An angle sensor reads a small magnet on the end of a prosthetic knee's shaft. The magnet is a disc, 6 mm across and 2.5 mm thick, magnetised across its diameter. It has to be centred in the shaft's 10 mm bore with its face level with the shaft's end; the sensor's board lies 2 mm beyond that end. The shaft is hardened magnetic steel, which would draw off the field if it touched the magnet. The shaft turns through 135° and jolts at each step, but no outside force acts on the magnet. One is needed in each of 2,500 knees a year.

The material must not be magnetic, so that the field reaches the sensor and doesn't close through the shaft. Brass C360 meets that and turns quickly to a clean finish. The whole part comes off the bar in one small lathe job.

It is a plug 9.94 mm across and 6 mm long, which leaves 0.03 mm all round in the bore for adhesive. The front pocket is 6.1 mm across and 2.5 mm deep, so the magnet ends flush with the plug's face. The bore runs right through the shaft and has no shoulder to stop the plug, so it is pushed in with a flat plate wider than the bore, until the plate meets the shaft's end. The brass round the pocket keeps about 2 mm between magnet and steel at the side. Behind the magnet 3.5 mm of solid brass remains, and the length keeps the plug straight in the bore. A small chamfer at the rear edge helps it in and leaves a place for surplus adhesive.

CAD program (FreeCAD, mm):

```python
"""Magnet holder."""

import FreeCAD as App
import Part
from FreeCAD import Vector

MAGNET_D, MAGNET_H = 6, 2.5
MAGNET_HOLDER = [(0, -6), (4.65, -6), (4.97, -5.7), (4.97, 0), (MAGNET_D / 2 + 0.05, 0), (MAGNET_D / 2 + 0.05, -MAGNET_H), (0, -MAGNET_H)]


def turned(profile):
    """A profile (radius, z) revolved about z."""
    points = [Vector(r, 0, z) for r, z in profile]
    face = Part.Face(Part.makePolygon(points + points[:1]))
    return face.revolve(Vector(0, 0, 0), Vector(0, 0, 1), 360)


result = turned(MAGNET_HOLDER)
Part.show(result)
```
